Two driven wheels move a robot that weighs 750 kg loaded. Please design the hub between the gearbox flange and the tyre.

Take the flange face as datum, with the wheel's axis as centre. The flange is 62 mm across, with a 28 mm spigot 7 mm long and six M8 threads on a 46 mm circle. The polyurethane tyre is moulded straight onto your part. It has a 164 mm bore and covers from 20 mm behind the datum to 30 mm in front.

Behind the datum, the gearbox's screw heads reach a radius of 51 mm and come within 17 mm of the face; the arm they sit on is 25 mm back. In front there are 43 mm to the body panel.

Each wheel carries 1.3 kN, twice that over floor joints, and 64 N m at peak. Dry indoor floors; 3,000 hubs a year.

A rim, a web and a boss make a natural casting. At 3,000 a year a sand pattern is soon paid for, while turning this from solid would cut most of a 164 mm bar to chips. Ductile iron takes the knocks of floor joints.

The web sits near the flange face, so the tyre's middle is only 5 mm outside it and the load hardly bends the flange. It is 6 mm thick, and the hollow behind it takes the gearbox's screw heads.

The rim is 5 mm thick at the web and 4 at its edges, which gives the sand its draft. The mould parts in the middle of the web.

Only what fits something is machined: the rim to 164 mm, its ends, the 28 mm bore with a lead-in, the six screw holes, and both faces of the boss, 8 mm apart. The boss is about 66 mm across and backs the whole flange and the screw heads. At peak torque each screw carries 64/0.023/6 = 460 N, which clamping friction holds.

The model, in CadQuery:

```python
"""Wheel hub."""

import cadquery as cq

WHEEL_W = 50
TRACK = 580
RIM_D = 164
WHEEL_FACE_Y, WHEEL_WEB, WHEEL_PCD, WHEEL_SPIGOT = 285, 8, 46, 28
CAST_STOCK = 2
LEAD_IN = 0.5
CLEAR = {3: 3.4, 4: 4.5, 5: 5.5, 6: 6.6, 8: 9, 10: 11}  # ISO 273 clearance holes

RIM_FROM = TRACK / 2 - WHEEL_W / 2 - WHEEL_FACE_Y
RIM_TO = RIM_FROM + WHEEL_W
WHEEL_BOSS_D = 66


def boss(diameter, z0, z1):
    return cq.Workplane("XY", origin=(0, 0, z0)).circle(diameter / 2).extrude(z1 - z0)


def hub_casting():
    """The wheel hub as cast: parted in the middle of its web, with stock on rim and boss."""
    rim, low, high, middle, boss_r = RIM_D / 2, RIM_FROM - CAST_STOCK, RIM_TO + CAST_STOCK, WHEEL_WEB / 2, WHEEL_BOSS_D / 2
    return (
        cq.Workplane("XZ")
        .polyline([
            (0, -CAST_STOCK), (boss_r - 2, -CAST_STOCK), (boss_r + 1, 1), (rim - 5, 1), (rim - 4, low), (rim + CAST_STOCK, low), (rim + CAST_STOCK + 0.6, middle),
            (rim + CAST_STOCK, high), (rim - 4, high), (rim - 5, WHEEL_WEB - 1), (boss_r + 1, WHEEL_WEB - 1), (boss_r - 2, WHEEL_WEB + CAST_STOCK), (0, WHEEL_WEB + CAST_STOCK)])
        .close()
        .revolve(360, (0, 0, 0), (0, 1, 0))
        .edges("%CIRCLE")
        .filter(lambda e: abs(e.radius() - (rim - 5)) < 1e-3)
        .fillet(4)
    )


hub = (
    hub_casting()
    .intersect(boss(RIM_D, RIM_FROM, RIM_TO))
    .cut(boss(WHEEL_BOSS_D + 10, RIM_FROM, 0))
    .cut(boss(WHEEL_BOSS_D + 10, WHEEL_WEB, RIM_TO))
)
hub = (
    hub.copyWorkplane(cq.Workplane("YX"))
    .pushPoints([(0, 0)])
    .cskHole(WHEEL_SPIGOT, WHEEL_SPIGOT + 2 * LEAD_IN, 90)
)
hub = (
    hub.copyWorkplane(cq.Workplane("XY", origin=(0, 0, WHEEL_WEB)))
    .polarArray(WHEEL_PCD / 2, 30, 360, 6)
    .hole(CLEAR[8])
)

result = hub
```
